A sealing strip on a linear axis turns back on itself at each end, round this roller.

- Strip: polyurethane with steel cords, 14 mm wide, 1 mm thick. Its two runs are 42 mm apart, measured between their inner faces.
- The strip is drawn to about 15 N, so the roller carries 30 N.
- It runs at up to 30 m/min, in both directions, and must stay central without flanges, since there is no room beside it.
- Fixed steel axle, 6.35 mm in diameter.
- The pocket round it is 16.4 mm wide. On its inner side the rim stands out of the pocket, into a notch in the frame that is 11.4 mm wide.
- Nobody can reach it for greasing. Dry, some dust.
- Four per axis, 6,000 a year.

Acetal runs dry on steel, so the roller needs no bearing and no grease. At 6,000 a year it is moulded.

The strip's two runs fix the diameter at 42 mm. The bore is 6.6 mm, which gives 0.25 mm of play on the axle. The hub is 15.8 mm long, which leaves 0.3 mm on each side in the pocket and keeps the roller from tilting. The rim is narrower than the strip, to leave 0.7 mm on each side in the frame's notch. The pressure in the bore is only 30/(6.35·15.8) = 0.3 MPa.

A solid disc would sink as it cools, so a 2 mm web joins the hub to a 2 mm rim. The mould parts in the middle of the web, with one degree of draft each way, except in the bore. On the 10 mm wide rim this draft makes a crown of about 0.09 mm in radius, which helps to keep the strip central.

CAD program (CadQuery, mm):

```python
"""Strip roller. Hub, web and rim, with one degree of draft from the middle, which also crowns the rim."""

import math
import cadquery as cq

LEAD_IN = 0.3
ROLLER_D, ROLLER_W, ROLLER_WALL = 42, 10, 2
ROLLER_HUB_D, ROLLER_HUB_W, ROLLER_BORE = 10.5, 15.8, 6.6

rim, hub, web, slope = ROLLER_W / 2, ROLLER_HUB_W / 2, ROLLER_WALL / 2, math.tan(math.radians(1))
r, inside = ROLLER_D / 2, ROLLER_D / 2 - ROLLER_WALL
upper = [(r - rim * slope, rim), (inside + (rim - web) * slope, rim), (inside, web), (ROLLER_HUB_D / 2, web),
         (ROLLER_HUB_D / 2 - (hub - web) * slope, hub), (ROLLER_BORE / 2 + LEAD_IN, hub), (ROLLER_BORE / 2, hub - LEAD_IN)]

roller = (
    cq.Workplane("XZ")
    .polyline([(r, 0), *upper, *[(x, -z) for x, z in reversed(upper)]])
    .close()
    .revolve(360, (0, 0, 0), (0, 1, 0))
    .edges("%CIRCLE")
    .filter(lambda e: abs(abs(e.Center().z) - web) < 1e-6)
    .fillet(0.6)
)

result = roller
```
